This is the first gear of the drive, on the motor's shaft. It turns a bevel crown wheel at right angles. Use the point where the two axes cross as datum. The wheel is PA6, with 32 teeth of module 0.5, 20° pressure angle and a profile shift of −0.3, and should run at about 2,600 rpm from the motor's 7,000. The motor's face is 13.7 mm from the datum. On it stand a boss, 6.15 mm across and 1.7 mm high, and a knurled shaft, 2.0 mm across, that ends 6.0 mm from the face. The channel for your gear is 8.6 mm wide. A spur gear 6.7 mm across turns on the wheel's axis. Torque is 0.6 mN m running and 2.2 jammed. The line cannot set its depth by eye. 200,000 a year, lightly greased.

The speeds ask for 32/2.67 = 12 teeth. So few teeth would be undercut at a standard profile, so I shift them by +0.3, which answers the wheel's −0.3 and thickens the roots. The gear is then 7.1 mm across and fits the channel.

Acetal runs well against PA6 and moulds such fine teeth cleanly. The load is small: 2.2 mN m at a mean radius of 2.6 mm is 0.84 N.

Depth sets the mesh, so the bore is blind and the shaft bottoms in it, 7.7 mm from the datum. The assembler simply presses until it stops. A 4.4 mm hub behind the teeth lengthens the grip to 4.0 mm and ends 0.3 mm short of the motor's boss. The bore is 1.98 mm, only 1% tight, because the knurl carries the torque and a harder press could split the hub. The closed front face is free for the gate.

The model, in FreeCAD:

```python
"""Motor pinion."""

import FreeCAD as App
import Part
from FreeCAD import Vector
from math import acos, atan2, cos, degrees, hypot, pi, radians, sin, tan

DRAFT = 1.0
MODULE, PRESSURE, BACKLASH, ADDENDUM = 0.5, radians(20), 0.1, 0.9
MOTOR_PINION, CROWN, PINION, WHEEL = (12, 0.3), (32, -0.3), (11, 0.3), (37, -0.3)
CENTRES = MODULE * (PINION[0] + WHEEL[0]) / 2
SHAFT_D = 2.0
PRESS = 0.02
TIGHT = SHAFT_D - PRESS
AXIS = Vector(0, 0, 1)


def polar(r, angle, about=(0, 0)):
    return about[0] + r * cos(radians(angle)), about[1] + r * sin(radians(angle))


MOTOR_SHAFT = 6.0
CROWN_AT = polar(CENTRES, 40)
MOTOR_Y = CROWN_AT[1] + 13.7


def spun(*profile):
    """A profile of (r, z) revolved about z."""
    points = [Vector(r, 0, z) for r, z in profile]
    face = Part.Face(Part.makePolygon(points + points[:1]))
    return face.revolve(Vector(0, 0, 0), AXIS, 360)


def bore(d, z0, z1, lead=0.25):
    """A straight hole from z0 to z1, with a lead-in at z0."""
    mouth = z0 + (lead if z1 > z0 else -lead)
    return spun((0, z0), (d / 2 + lead, z0), (d / 2, mouth), (d / 2, z1), (0, z1))


def flank(teeth, shift, over=0):
    """Radius and half angle of an involute tooth at its root, at the involute's start, middle and end."""
    pitch = MODULE * teeth / 2
    base, root, tip = pitch * cos(PRESSURE), pitch + MODULE * (shift - 1.25), pitch + MODULE * (ADDENDUM + shift) + over
    start = max(base, root + 0.1)

    def half(r):
        angle = acos(min(1, base / r))
        return degrees((pi / 2 + 2 * shift * tan(PRESSURE) - BACKLASH / 2 / MODULE) / teeth + tan(PRESSURE) - PRESSURE - tan(angle) + angle)

    return [(r, half(r)) for r in (root, start, (start + tip) / 2, tip)]


def flanks(rising, falling):
    """The outline between two flanks, each given by four points from the root up."""
    a, b = rising, falling
    return Part.Wire([
        Part.LineSegment(a[0], a[1]).toShape(),
        Part.Arc(a[1], a[2], a[3]).toShape(),
        Part.LineSegment(a[3], b[3]).toShape(),
        Part.Arc(b[3], b[2], b[1]).toShape(),
        Part.LineSegment(b[1], b[0]).toShape(),
        Part.LineSegment(b[0], a[0]).toShape(),
    ])


def bevel(gear, mate, toe, seat, back):
    """A straight bevel gear under its apex, teeth up. toe: the small end's share of the cone; seat, back: depths of its two faces."""
    (teeth, shift), cone = gear, atan2(gear[0], mate[0])
    reach, virtual = MODULE * hypot(teeth, mate[0]) / 2, teeth / cos(cone)

    def heel(height, share=1):
        return share * (reach * sin(cone) + height * cos(cone)), share * (height * sin(cone) - reach * cos(cone))

    def gap(share):
        """The gap between two teeth, on the back cone scaled about the apex."""
        sides = []
        for side in (1, -1):
            points = [polar(r, side * (180 / virtual - a), (-MODULE * virtual / 2, 0)) for r, a in flank(virtual, shift, 0.11)]
            sides.append([Vector(heel(x, share)[0], share * y, heel(x, share)[1]) for x, y in points])
        return flanks(*sides)

    tip, dish = MODULE * (ADDENDUM + shift), MODULE * (shift - 1.6)
    cutter = Part.makeLoft([gap(0.5), gap(1.4)], True, True)
    blank = spun((0, -back), (heel(tip)[0], -back), heel(tip), heel(tip, toe), (heel(dish, toe)[0], -seat), (0, -seat))
    cutters = [cutter.rotated(Vector(0, 0, 0), AXIS, i * 360 / teeth) for i in range(teeth)]
    # a tooth, not a gap, points along x
    return blank.cut(cutters).rotated(Vector(0, 0, 0), AXIS, 180 / teeth)


PINION_BACK = 9.2
PINION_FRONT, PINION_END = 6.2, 11.7

p = bevel(MOTOR_PINION, CROWN, 0.75, PINION_FRONT, PINION_BACK)
length = PINION_END - PINION_BACK
hub = Part.makeCone(4.4 / 2, 4.4 / 2 - length * tan(radians(DRAFT)), length, Vector(0, 0, -PINION_BACK), Vector(0, 0, -1))
p = p.fuse(hub)
p = p.cut(bore(TIGHT, -PINION_END, CROWN_AT[1] - MOTOR_Y + MOTOR_SHAFT))  # blind: the motor's shaft bottoms in it

result = p
Part.show(result)
```
